The operator's panel of an outdoor surveying instrument holds a display and three keys, and closes a 68 x 39 mm opening in a metal frame to IP55. Depths run forward from the frame's face; (x, height) from its centre line and underside, in mm.

- Frame: 3.2 holes at (±39.5, 54.5), screws from behind; M2.5 lugs at x ±41, depth 5.3, undersides at height 3.3.
- Seal: 1.5 foam, working at 1.
- Circuit board: front at depth 3.8; holes at (-12, 8), (-12, 52), (-26, 30), (31.5, 23.5).
- Display: front at depth 8.3, centred at (13, 40), under a 34 x 23 x 1 window.
- Keys: 10 x 7, at x -0.5, 13 and 26.5, height 14.5. Their rubber mat is 41.4 x 11.4 and needs 4.9 of depth.
- 2,000 a year.

I mould the panel in PC-ABS, so that one piece holds the display, keys, board and seal. It is a tray of 99 x 62 mm with 2.3 mm walls and 1.5° of draft.

Two upper bosses stand on the frame itself. They stop the rim 1 mm short, which sets the foam's squeeze however hard the screws are turned. Two lower blocks meet the lugs from beneath, and their screw heads are sunk out of sight. These two screws enter the tray inside the foam's line, and their 2.9 mm holes, left open, would miss IP55. So each head is bedded all round in neutral-cure silicone as it is screwed in. I choose an alkoxy grade, because oxime grades can craze PC-ABS. Whoever takes the panel off must clean the two seats and bed the heads afresh.

Four posts carry the board at its required depth and leave 4.9 mm for the rubber mat. A rib round the mat keeps it in place. The key openings have 0.3 mm clearance on each side. The window lies in a recess, bonded to a 1.5 mm ledge, and a shallow bevel round it leads to the front face.

The part in CadQuery (millimetres):

```python
"""Front panel. It faces -y; the frame's face lies at y = -63, and the frame's underside at z = 78."""

import math
import cadquery as cq

CLEAR = {2: 2.4, 2.5: 2.9, 3: 3.4, 4: 4.5, 6: 6.6}


def lean(length, degrees=1.0):
    """What a draft adds over a length."""
    return length * math.tan(math.radians(degrees))


SHELL_WALL = 2.3
GASKET_GAP = 1
YOKE_Y = 63
PANEL_LUGS, LUG_Z = [(x, -68.3) for x in (-41, 41)], (81.3, 87.3)  # the front panel's lower screws come from below
PANEL_SCREWS = [(x, 132.5) for x in (-39.5, 39.5)]
PANEL_AT, PANEL, PANEL_RADII, PANEL_Y = (0, 108), (99, 62), (2, 6), -74
DISPLAY_AT, DISPLAY = (13, 118), (34, 23)
KEY_SIZE, KEY_PITCH, KEY_Z = (10, 7), 13.5, 92.5
KEYS = [(DISPLAY_AT[0] + k * KEY_PITCH, KEY_Z) for k in (-1, 0, 1)]
KEY_ROW = (2 * KEY_PITCH + KEY_SIZE[0], KEY_SIZE[1])
MAT_RIM = 2.2
DISPLAY_BOARD_Y = -66.8
DISPLAY_SCREWS = [(-12, 86), (-12, 130), (-26, 108), (31.5, 101.5)]


def around(size, more=0.0, radii=(1.0, 1.0)):
    """A rectangle with rounded lower and upper corners, drawn further out by more."""
    lower, upper = (max(radius + more, 0.4) for radius in radii)
    return (
        cq.Sketch()
        .rect(size[0] + 2 * more, size[1] + 2 * more)
        .vertices("<Y").fillet(lower)
        .reset()
        .vertices(">Y").fillet(upper)
    )


def front_plane(distance, centre=(0, 0)):
    """A workplane that faces -y, at this distance in front of y = 0."""
    return cq.Workplane("XZ", origin=(centre[0], -distance, centre[1]))


def tower(centre, start, end, first, last):
    """A drafted body between two outlines."""
    return (
        front_plane(start, centre)
        .placeSketch(first, last.moved(cq.Location(cq.Vector(0, 0, end - start))))
        .loft(ruled=True)
    )


def posts(points, y, out, d, length, draft=1.0):
    """Round bosses or core pins, d across at the tip, that reach back from there and grow by their draft."""
    cone = cq.Solid.makeCone(
        d / 2, d / 2 + lean(length, draft), length, cq.Vector(0, 0, 0), cq.Vector(0, 0, out)
    )
    return front_plane(-y).pushPoints(points).eachpoint(lambda loc: cone.moved(loc), True)


rim, front = YOKE_Y + GASKET_GAP, -PANEL_Y

panel = tower(
    PANEL_AT, rim, front,
    around(PANEL, 0, PANEL_RADII),
    around(PANEL, -lean(10, 1.5), PANEL_RADII),
).faces("<Y").edges().fillet(1.5)

panel = panel.cut(tower(
    PANEL_AT, rim - 1, front - SHELL_WALL,
    around(PANEL, -SHELL_WALL, PANEL_RADII),
    around(PANEL, -SHELL_WALL - lean(9, 1.5), PANEL_RADII),
))

lug_height = LUG_Z[0] - 78.5
for x, _ in PANEL_LUGS:
    panel = panel.union(
        front_plane(rim, (x, 78.5 + lug_height / 2))
        .rect(7, lug_height)
        .workplane(offset=front - 2 - rim)
        .rect(7 + 2 * lean(8), lug_height + 2 * lean(8))
        .loft(ruled=True)
    )

# a rib locates the key mat
ends = (front - SHELL_WALL - 3, front - SHELL_WALL + 0.1)
rib, seat = (
    tower(KEYS[1], *ends, *(around(KEY_ROW, MAT_RIM + more, (0.5, 0.5)) for more in steps))
    for steps in ((1.15, 1.25), (0.15, 0.05))
)
panel = panel.union(rib.cut(seat))

panel = (
    panel
    .union(posts(PANEL_SCREWS, -YOKE_Y, 1, 6.2, 9.5, 0.6))
    .union(posts(DISPLAY_SCREWS, DISPLAY_BOARD_Y, 1, 4.8, 5.5, 0.6))
    .cut(posts(PANEL_SCREWS, PANEL_Y + 1.5, -1, 2.3, 10, 0.5))
    .cut(posts(DISPLAY_SCREWS, PANEL_Y + 1.5, -1, 1.75, 6, 0.5))
)

# display window
panel = (
    panel
    .cut(tower(
        DISPLAY_AT, front - 0.4, front + 0.01,
        around(DISPLAY, 0.1),
        around((DISPLAY[0] + 10, DISPLAY[1] + 5), 0.1),
    ))
    .cut(front_plane(front - 1.4, DISPLAY_AT).placeSketch(around(DISPLAY, 0.1)).extrude(1.4))
    .cut(front_plane(front - 3, DISPLAY_AT).placeSketch(around(DISPLAY, -1.5, (2, 2))).extrude(3))
)

# keys
panel = panel.cut(
    front_plane(front - 3).pushPoints(KEYS).placeSketch(around(KEY_SIZE, 0.3, (1.5, 1.5))).extrude(4)
)

# lower screws: inside the foam's line, so the heads are bedded in alkoxy silicone
underside = cq.Plane(origin=(0, 0, 77), xDir=(1, 0, 0), normal=(0, 0, -1))
panel = (
    panel
    .copyWorkplane(cq.Workplane(underside))
    .pushPoints([(x, -y) for x, y in PANEL_LUGS])
    .cboreHole(CLEAR[2.5], 5.4, 2.2, depth=LUG_Z[0] - 77 + 0.3)
)

result = panel
```
